Needed: the moving half of a toy bird's tail hinge, 200,000 a year. It carries the foam tail and gives six settings, 5° to 25° up in 4° steps. Datum is the hinge axis, X aft along the tail, Y up, mm.

The fixed half is measured from the same axis, but with X aft along the boom that carries it; the tail's angle counts from there. It is a fork with a 1.7 gap, its floor at X -2.5, and a 1.4 screw as its axle. A sprung nose points at the axis from 140° (up and forward). Its tip, 0.1 wide, stands at 10.57 radius when free, and both its flanks lean 30° off the radius. For end stops the fixed half offers a flat pad at Y = 2.6, X -7 to -5, and a flat underside at Y = -1.4 ahead of the fork.

The tail plane is 1.2 foam, top face at Y = -3.5, starting at X = 5, with a slot 1.6 wide and 15 long, open at its front. A knock of up to 1 N at the tail's tip, 130 aft, must not break it.

Knuckle, sector and keel lie in one 1.6 mm thick plate with a flat blade across it, so the part moulds in PA6 between two plain halves.

The sector has an 11 mm radius, where 4° is 0.77 mm. A notch 0.35 mm deep with 50° and 30° flanks is 0.72 mm wide at its mouth, so six fit side by side. At 0.4 mm deep they would run into each other. Raising the tail tends to draw the nose inward, hence the flatter flank on the side it then climbs.

At 25° the sector's sole lies flat on the pad; at 5° a horn lies flat under the mount. Flats spread the blow of a rough hand.

For the foam there is a blade 24 mm long, widening from 4 to 9 mm and 0.65 mm thick, glued under the tail. A tongue fills the slot and keeps the tail straight, ending 0.3 mm below the top face. Below, a keel 3 mm deep at the front tapers aft, following the bending moment. The sector's neck, at the inner end of its sole, takes the 1 N knock against the upper stop. The knock's 130 N mm puts 26 N on the pad's rear edge, 5 mm from the axis. With a rear edge drawn from the knuckle's rim, the neck would be 1.14 mm deep and 1.6 mm thick, and 26 x 2.8 = 73 N mm would bend it at 210 MPa; PA6 yields at about 80 dry and 40 moist. So the sector's straight rear edge lies 2.1 mm further out and runs on down to X = 4, then drops straight into the keel, as the nose of the tail's foam fin stands close behind. The neck is 3.2 mm deep, and 26 x 3.4 = 88 N mm bends it at 32 MPa; its root at the knuckle bears 35. The 1 N knock against an end stop is still to be tested.

CAD program (OpenSCAD, mm):

```openscad
// Tail holder. Origin on the trim hinge, X aft along the tail. Fully up, its sector lies flat on the mount's pad; fully down, its horn lies flat under the mount.

$fn = 96;
eps = 0.01;

LEAD_IN = 0.3;  // depth of the cone at the bore's mouth, which is half as wide; the tongue ends as far below the tail's top face
BOOM_SOCKET_W = 2.8;
TAIL_T = 1.2;
TAIL_EDGE = [[5, 4], [29, 22], [49, 37], [79, 53.5], [111, 62], [122, 60.5], [129, 55], [131, 44], [131.5, 30], [130.5, 18], [125, 10.5], [117, 4.7]];
TAIL_TOP = -3.5;
TRIM_MIN = 5;
TRIM_MAX = 25;
TRIM_STEP = 4;
KNUCKLE_D = 4;
KNUCKLE_W = 1.6;
FORK_FLOOR = 2.5;
TRIM_BORE = 1.45;
SECTOR_R = 11;
NOTCH_DEPTH = 0.35;
NOTCH_FLOOR = 0.1;
NOTCH_FLANK = 30;
NOTCH_RAMP = 50;  // raising the tail draws the nose into its notch, so the flank that it then climbs is flatter
NECK = 3.2;  // depth of the sector at the inner end of its sole, for a knock against the upper stop
REAR_LEAN = 31;  // the direction square to its rear edge
CLICK_ANGLE = 140;
STOP_TO = 7;
STOP_H = 2.6;
BLADE_L = 24;
BLADE_W = [4, 9];
BLADE_T = 0.65;
HOLDER_WEB = 2.2;
KEEL = 3;
TONGUE_L = 15;  // the tongue lies in a slot of the tail plane
ARC_STEPS = 24;

function polar(r, angle) = [r * cos(angle), r * sin(angle)];

function turned(points, angle) =
    [for (p = points) [p[0] * cos(angle) - p[1] * sin(angle), p[0] * sin(angle) + p[1] * cos(angle)]];

// The outline of a notch, between two radii along X.
function wedge(tip, back, ramp = NOTCH_FLANK) =
    let (raising = NOTCH_FLOOR / 2 + (back - tip) * tan(ramp),
         lowering = NOTCH_FLOOR / 2 + (back - tip) * tan(NOTCH_FLANK))
    [[back, -raising], [tip, -NOTCH_FLOOR / 2], [tip, NOTCH_FLOOR / 2], [back, lowering]];

// A hole from z = 0 down, with a lead-in at its mouth.
module bore(d, depth) {
    translate([0, 0, -depth - eps])
        cylinder(d = d, h = depth + 2 * eps);
    translate([0, 0, -LEAD_IN])
        cylinder(r1 = d / 2, r2 = (d + LEAD_IN + eps) / 2, h = LEAD_IN + eps);
}

nose = TAIL_EDGE[0][0] - 1;
under = TAIL_TOP - TAIL_T;
half = BOOM_SOCKET_W / 2;
heel = nose - HOLDER_WEB;
tongue_end = TAIL_EDGE[0][0] + TONGUE_L;
sole = turned([[-sqrt(pow(SECTOR_R, 2) - pow(STOP_H, 2)), STOP_H], [-FORK_FLOOR, STOP_H], [-half, half]], -TRIM_MAX);
horn = turned([[-half, -half], [-STOP_TO, -half], [-STOP_TO, -half - BLADE_T]], -TRIM_MIN);
rear = sole[1] * polar(1, REAR_LEAN) + NECK;  // from the axis to the sector's rear edge
crest_angle = REAR_LEAN + acos(rear / SECTOR_R);
sole_angle = atan2(sole[0][1], sole[0][0]);
shoulder = [nose, (rear - nose * cos(REAR_LEAN)) / sin(REAR_LEAN)];  // from here the edge drops straight, ahead of the fin

module sector() {
    difference() {
        union() {
            circle(d = KNUCKLE_D);
            polygon(concat(
                sole,
                [[0, 0], shoulder],
                [for (i = [0 : ARC_STEPS - 1])
                    polar(SECTOR_R, crest_angle + (sole_angle - crest_angle) * i / ARC_STEPS)]
            ));
        }
        for (trim = [TRIM_MIN : TRIM_STEP : TRIM_MAX])
            rotate(CLICK_ANGLE - trim)
                polygon(wedge(SECTOR_R - NOTCH_DEPTH, SECTOR_R + eps, NOTCH_RAMP));
    }
}

module web() {
    polygon(concat(
        [[0, 0]],
        horn,
        [
            [heel, under - BLADE_T - KEEL],
            [tongue_end, under - BLADE_T - KEEL / 6],
            [tongue_end, TAIL_TOP - LEAD_IN],
            [nose, TAIL_TOP - LEAD_IN],
            shoulder,
            polar(KNUCKLE_D / 2, 40)
        ]
    ));
}

module blade() {
    translate([heel, under - BLADE_T / 2, 0])
        rotate([90, 0, 0])
            linear_extrude(BLADE_T, center = true)
                polygon([
                    [0, -BLADE_W[0] / 2],
                    [BLADE_L, -BLADE_W[1] / 2],
                    [BLADE_L, BLADE_W[1] / 2],
                    [0, BLADE_W[0] / 2]
                ]);
}

difference() {
    union() {
        linear_extrude(KNUCKLE_W, center = true) {
            sector();
            web();
        }
        blade();
    }
    translate([0, 0, KNUCKLE_W / 2])
        bore(TRIM_BORE, KNUCKLE_W);
}
```
